- Holds a small double gear in its place along a fixed pin.
- Pin: 0.98 mm, standing square in the gearbox's front plate.
- Datum: the plate's inner face. The gear's end face runs 3.925 mm behind it and needs 0.075 mm of end play.
- That end face is a pinion with a root diameter of 1.80 mm; its bore opens to 1.3 mm.
- Beside the pin, from 0.175 to 2.075 mm behind the datum, turns a wheel with a tip diameter of 5.45 mm. Its axis lies 3.8 mm from the pin's.
- The gear turns at 5,680 rpm, both ways. Its teeth are straight, so they give no steady end thrust.
- Light grease; 200,000 a year.

With the end play taken off, 3.85 mm of length remains. The outside diameter has two limits. Above 1.80 mm the spacer would reach past the pinion's roots, and the neighbouring wheel comes within 3.8 − 2.725 = 1.075 mm of the pin's axis. I choose 1.7 mm: it leaves 0.22 mm to that wheel and a 0.2 mm wide ring for the gear to touch.

The bore is 1.05 mm, loose enough to drop over the pin by hand. The wall is then 0.33 mm, ample for a part that carries almost nothing. It is turned and drilled from free-cutting brass bar, which also makes a good rubbing face for the steel gear. Both ends are plain and alike, so it can go on either way up.

The part in build123d (millimetres):

```python
"""Long spacer."""

from build123d import *

END_PLAY = 0.075
BOX_L = 11.3
FRONT_T = 2
REAR_T = 1
FRONT_Z = BOX_L - FRONT_T
FIRST_W = 0.7
SPACER_D, SPACER_BORE, SHORT_SPACER_L = 1.7, 1.05, 1
FIRST_GEAR_Z, FIRST_PINION_W = REAR_T + SHORT_SPACER_L + END_PLAY, 2.6
LONG_SPACER_Z = FIRST_GEAR_Z + FIRST_W + FIRST_PINION_W + END_PLAY
LONG_SPACER_L = FRONT_Z - LONG_SPACER_Z
d = SPACER_D
bore = SPACER_BORE
length = LONG_SPACER_L
edge = 0

with BuildPart() as ring:
    with BuildSketch():
        Circle(d / 2)
        Circle(bore / 2, mode=Mode.SUBTRACT)
    extrude(amount=length)
    if edge:
        chamfer(ring.edges().filter_by(GeomType.CIRCLE), edge)

result = ring.part
```
